Three jaws of a fruit gripper slide in this lowest body section, at 120°, with apples right beneath it. Each jaw's bearing land is 8.12 mm wide and 10.92 high, centred 0.4 mm to one side of its radius. Beside it, 6.7 mm to the other side, a fixed 4 mm pin must stand out 24 mm, parallel to the jaw, to guide an arm. The pin's axis lies 7 mm below the joint face with the section above. That section has three 20 mm flats, 20.7 from the axis, and a carrier plate that covers the jaws. A 10 mm rod dips 2 mm below the joint face. Screws go up into the carrier (M2.5, radius 9, between jaws) and the body (M2.5, 17.3 out, 6.5 across, on the side away from the pin). Three 2.5 mm dowels stand 3 mm down from the joint face: two from the carrier, at the rear and left jaws, 11 out and 7 across on the side away from the pin, and one from the body, at the front jaw, 17.6 out and 7 across on the pin's side. Each jaw brings a tilting moment of 1.5 N·m. No grease may reach the fruit. 1,000 are needed a year.

Grease must stay in, so the channels open upward, where the carrier roofs them, and a 4 mm floor closes them underneath. That also lets all three be milled in the first of two five-axis set-ups, at one height. They are 8.2 mm wide and 11 deep, which leaves the jaws 0.08 mm of play. At the flats they stay open round the jaws, without seals, so a film of grease can still creep out there and the need is not wholly met. The grease must therefore be food-grade (NSF H1) and thinly applied, and whatever comes out at the flats must be wiped off. A seal finds no room here: the opening jaws carry their greased lands 3.5 mm out past the flats, the closing arms come within 0.3 mm of the flats, and a groove inside would break through the 1 mm wall to the guide pin's hole. Dry channels wouldn't cure it either, as grease from the levers above can come down into them. So the lead engineer must choose: accept the incidental contact that H1 grease is meant for, or have the jaws and arms redrawn with room for seals round jaws and guide pins.

The stock is 6061-T6 plate, 15 mm high when finished. Hard anodising gives the steel jaws a hard surface to run on. A layer of 0.04 mm grows outward by half its thickness, so the channels are milled 8.24 mm wide to finish at 8.2 (the model shows the finished width), and the holes for guide pins and dowels are plugged.

The guide pins press into reamed holes of 3.98 mm, 11 deep, with 1 mm of wall to the channel. Their jig sits in the channels themselves, so pin and jaw stay parallel. A recess of 11 mm, 2.5 deep, clears the rod. The carrier's screw heads are countersunk and the body's are counterbored, so nothing hangs down over the fruit. Between the flats the sides are hollowed to a 20 mm radius.

The part in CadQuery (millimetres):

```python
"""Jaw housing. Closed underneath, to keep grease off the fruit; the channels are open at the flats.

Heights count up from the underside; the joint face is at z = 15.
Along a jaw, x is outward and y is across, with the guide pin on the -y side.
"""

from math import atan2, cos, degrees, hypot, radians, sin, sqrt
import cadquery as cq

JAWS = (0, 120, 240)  # directions of the front, rear and left jaw
BETWEEN = (60, 180, 300)
CLEAR = {2.5: 2.7, 3: 3.4, 4: 4.5, 5: 5.5, 6: 6.6}
EDGE = 0.2
FLAT_X, FLAT_W = 20.7, 20  # three flats, with an arc between each two
JAW_HOUSING_H = 15
SCALLOP_R = 20
LOW_SCREW = (17.3, 6.5)
LOW_SCREW_SINK = 3.2
LOW_COUNTERBORE_D = 4.8
SINK_D = 5.72
DOWEL_D = 2.5
DOWEL_DEPTH = 3.2
DOWEL_FREE = DOWEL_D + 0.02
LOW_DOWEL = (17.6, -7)
CARRIER_DOWEL = (11, 7)
CARRIER_SCREW_R = 9  # their heads lie in the body's underside
ROD_ROOM_D, ROD_ROOM = 11, 2.5  # in the jaw housing
ARM_SIDE = 4.5
CHANNEL_W, CHANNEL_FLOOR = 8.2, 4  # finished width; milled to 8.24 before hard anodising
CHANNEL_Y = ARM_SIDE - CHANNEL_W / 2
GUIDE_Y = -6.7
GUIDE_Z = 8
GUIDE_D = 4
GUIDE_SEAT = 11
GUIDE_HOLE = GUIDE_D - 0.02


def polar(r, angle):
    return r * cos(radians(angle)), r * sin(radians(angle))


def turned(point, angle):
    return polar(hypot(*point), degrees(atan2(point[1], point[0])) + angle)


LOW_SCREWS = [turned(LOW_SCREW, a) for a in JAWS]
CARRIER_DOWELS = [turned(CARRIER_DOWEL, a) for a in JAWS[1:]]
CARRIER_SCREWS = [polar(CARRIER_SCREW_R, a) for a in BETWEEN]


def from_below(part, points):
    """Places on the underside, for holes that go up."""
    # on the YX plane, local x is y and local y is x
    return part.copyWorkplane(cq.Workplane("YX")).pushPoints([(y, x) for x, y in points])


def radial(tool, angle, r, z, y=0):
    """Put a tool on the outside, with its z pointing outward."""
    return (
        tool.rotate((0, 0, 0), (0, 1, 0), 90)
        .translate((r, y, z))
        .rotate((0, 0, 0), (0, 0, 1), angle)
    )


def ream(d, depth):
    """A reamed hole with its drilled end and lead-in, down from the origin."""
    drill_r = (round(d, 1) - 0.2) / 2
    return (
        cq.Workplane("XZ")
        .polyline([
            (0, 0),
            (d / 2 + EDGE, 0),
            (d / 2, -EDGE),
            (d / 2, -depth),
            (drill_r, -depth),
            (drill_r, -depth - 0.6),
            (0, -depth - 0.6),
        ])
        .close()
        .revolve(360, (0, 0, 0), (0, 1, 0))
    )


def three_sided(hollow_r):
    """The three flats, joined by hollow arcs."""
    chord_r = FLAT_X * cos(radians(60)) + FLAT_W / 2 * sin(radians(60))
    half_chord = FLAT_X * sin(radians(60)) - FLAT_W / 2 * cos(radians(60))
    middle_r = chord_r - (hollow_r - sqrt(hollow_r**2 - half_chord**2))
    outline = cq.Workplane("XY").moveTo(FLAT_X, -FLAT_W / 2)
    for a in JAWS:
        outline = outline.lineTo(*turned((FLAT_X, FLAT_W / 2), a)).threePointArc(
            polar(middle_r, a + 60), turned((FLAT_X, -FLAT_W / 2), a + 120)
        )
    return outline.close()


housing = three_sided(SCALLOP_R).extrude(JAW_HOUSING_H).faces("|Z").edges().chamfer(EDGE)

side = [(CHANNEL_W / 2, CHANNEL_FLOOR), (CHANNEL_W / 2, JAW_HOUSING_H - EDGE), (CHANNEL_W / 2 + EDGE, JAW_HOUSING_H)]
way = (
    cq.Workplane("YZ", origin=(0, CHANNEL_Y, 0))
    .polyline(side + [(-y, z) for y, z in reversed(side)])
    .close()
    .extrude(FLAT_X + 1)
)
for a in JAWS:
    housing = housing.cut(way.rotate((0, 0, 0), (0, 0, 1), a))

housing = housing.cut(
    cq.Workplane("XY", origin=(0, 0, JAW_HOUSING_H)).circle(ROD_ROOM_D / 2).extrude(-ROD_ROOM)
)

guide_hole = ream(GUIDE_HOLE, GUIDE_SEAT)
for a in JAWS:
    housing = housing.cut(radial(guide_hole, a, FLAT_X, GUIDE_Z, GUIDE_Y))

housing = from_below(housing, CARRIER_SCREWS).cskHole(CLEAR[2.5], SINK_D, 90, depth=JAW_HOUSING_H)
housing = from_below(housing, LOW_SCREWS).cboreHole(
    CLEAR[2.5], LOW_COUNTERBORE_D, LOW_SCREW_SINK, depth=JAW_HOUSING_H
)

dowel_hole = ream(DOWEL_FREE, DOWEL_DEPTH)
for x, y in [LOW_DOWEL, *CARRIER_DOWELS]:
    housing = housing.cut(dowel_hole.translate((x, y, JAW_HOUSING_H)))

result = housing
```
